Five lead screws lie side by side at 10.5 mm pitch in a prosthetic hand, and each needs a slider that pulls one finger's rope. Take the 4 mm screw's axis as origin. A round brass nut, 6 mm across and 8 mm long, drives the slider. A fixed 2 mm rod at (4.5, -3.3) stops it turning, and the 0.8 mm rope leaves upward at (4.2, 2.6), ending in a ferrule of 2.3 x 3 mm. Closing is a 9.4 mm stroke downward, pulling up to 175 N. If the finger is pushed shut by hand, the ferrule must be free to drop 9.4 mm without the rope looping out. Along the screw there is 22.5 mm between the fixed parts, including 1 mm of overtravel; a wall lies at y = -7. Greased, indoors of the palm; 150 a year.

Three parallel bores have to stay true to each other under 175 N, so the slider is milled from 6061 aluminium. The nut's seat and the rod's bore are cut in one set-up.

It is 10.1 mm wide, which leaves 0.4 mm to the next one, and sits 1.25 mm off the screw's axis because rod and rope both lie on one side.

The nut drops in from above on to a floor 3 mm thick with a 4.3 mm hole for the screw. The downward pull presses it on that floor; glue keeps it from turning, and from lifting out on the way back.

The ferrule's bore, 2.45 mm, comes from below and is 9.5 mm deep, so after dropping 9.4 mm the ferrule's top is still just inside. Above it, 1.5 mm of metal with a 1 mm hole takes the pull: 175 N on 3.4 mm2 is 52 MPa. That makes the height 11 mm, and 11 + 9.4 + 1 fits in the 22.5 mm.

The model, in build123d:

```python
"""Carriage."""

from build123d import *

Z = Vector(0, 0, 1)
CUT = Mode.SUBTRACT
LEAD_IN = 0.3
FERRULE_BORE = (2.45, 9.5)
FERRULE_HOLE = 1
RUNNING = 0.03
CARRIAGE = (10.1, 11, 11)
CARRIAGE_X = 1.25
CARRIAGE_R = 1
LEAD_NUT, LEAD_CLEAR = (6, 8), 4.3  # the screw's brass nut is bonded in, and pulls on a shoulder
ROD_AT = (4.5, -3.3)
ROD_D = 2
PULL_AT = (4.2, 2.6)


def seat(d, at, way, depth, mode=CUT):
    """A hole with its lead-in, for a pin or an insert."""
    with BuildPart(mode=Mode.PRIVATE) as tool:
        with BuildSketch(Plane.XZ):
            Polygon((0, 0), (d / 2 + LEAD_IN, 0), (d / 2, LEAD_IN), (d / 2, depth), (0, depth), align=None)
        revolve(axis=Axis.Z)
    return add(tool.part.moved(facing(at, way)), mode=mode)


def facing(at, way):
    """A place whose z points that way."""
    return Location(Plane(Vector(at), z_dir=Vector(way)))


with BuildPart() as carriage:
    with BuildSketch():
        with Locations((CARRIAGE_X, 0)):
            RectangleRounded(*CARRIAGE[:2], CARRIAGE_R)
        for d, at in ((LEAD_CLEAR, (0, 0)), (FERRULE_HOLE, PULL_AT)):
            with Locations(at):
                Circle(d / 2, mode=CUT)
    extrude(amount=CARRIAGE[2])
    seat(LEAD_NUT[0] + RUNNING, (0, 0, CARRIAGE[2]), -Z, LEAD_NUT[1])
    seat(ROD_D + RUNNING, (*ROD_AT, CARRIAGE[2]), -Z, CARRIAGE[2])
    seat(FERRULE_BORE[0], PULL_AT, Z, FERRULE_BORE[1])

result = carriage.part
```
